A depth camera and a seven-inch screen stand above the deck of a hired-out teaching robot. Design the upright that carries them.

Heights are from the deck's top, which is 144 mm above the floor.
- Deck: two M5 screws from below, 20 mm apart across the robot, through 2 mm of sheet. A corner bracket on each side has an M4 screw 17 mm up.
- Screen hinge, on the rear face: two M4 screws 20 mm apart, 262 mm up. Its leaf ends at 268 mm.
- Camera seat, on top: two M5 screws 20 mm apart. The lens sits at least 35 mm above the seat's underside, and the camera's highest point 60 mm above it.
- The lens must be at least 420 mm above the floor, and nothing may pass 560 mm.
- Several leads of 2.5 to 3 mm run down to the deck.
- People lift the robot by this part: 100 N upward.

The yearly number is 1,000, with no money for a special die.

Stock slotted profile answers most of this list as bought. I take a 20 × 40 mm section in 6063-T6. It is sawn to length and tapped, so it needs no die.

Its two cores lie 20 mm apart, exactly where the deck and seat screws come. Both ends are tapped M5, 14 mm deep. A 12 mm screw through the 2 mm deck engages 10 mm, and the 100 N pull is 50 N a screw.

There are six slots with 6.2 mm mouths: two on each wide face, 20 mm apart, and one on each narrow face. Nuts in the rear pair hold the hinge and nuts in the side slots hold the corner brackets, without cross-drilling. The leads run down inside the slots.

For the length, the hinge needs more than 268 mm and the height limit allows 560 - 144 - 60 = 356 mm. At 300 mm the lens stands at 479 mm or more and the camera's top at 504 mm.

CAD program (build123d, mm):

```python
"""Mast."""

from build123d import *

MAST = (20, 40, 300)
MAST_CORE_Y = 10
MAST_CORE_D = 4.2
MAST_THREAD = 14
SLOT = (6.2, 1.8, 11, 3.6, 6)  # mouth, lip, inside width, straight depth, depth
SIDES = (1, -1)


def outline(points, radius=0):
    with BuildSketch() as shape:
        with BuildLine():
            Polyline(*points, close=True)
        make_face()
        if radius:
            fillet(shape.vertices(), radius)
    return shape.sketch


def mirrored(points):
    """A closed outline from its half at +y."""
    return points + [(x, -y) for x, y in reversed(points)]


def holes(diameter, points):
    with BuildSketch() as shape:
        with Locations(*points):
            Circle(diameter / 2)
    return shape.sketch


def mast_section():
    mouth, lip, inside, straight, depth = SLOT
    w, h = MAST[0] / 2, MAST[1] / 2
    slot = outline(mirrored([(1, mouth / 2), (-lip, mouth / 2), (-lip, inside / 2), (-straight, inside / 2), (-depth, inside / 2 + straight - depth)]))
    with BuildSketch() as section:
        RectangleRounded(*MAST[:2], 1.5)
        with Locations(*[Location((s * w, y), 90 - 90 * s) for s in SIDES for y in (MAST_CORE_Y, -MAST_CORE_Y)], *[Location((0, s * h), 90 * s) for s in SIDES]):
            add(slot, mode=Mode.SUBTRACT)
        add(outline(mirrored([(lip - w, 2.7), (-6, 2.7), (-2.7, 6), (2.7, 6), (6, 2.7), (w - lip, 2.7)])), mode=Mode.SUBTRACT)
        add(holes(MAST_CORE_D, [(0, s * MAST_CORE_Y) for s in SIDES]), mode=Mode.SUBTRACT)
    return section.sketch


with BuildPart() as mast:
    extrude(mast_section(), amount=MAST[2])
    with Locations(*[(0, s * MAST_CORE_Y, z) for s in SIDES for z in (0, MAST[2])]):
        Cylinder(2.5, 2 * MAST_THREAD, mode=Mode.SUBTRACT)

result = mast.part
```
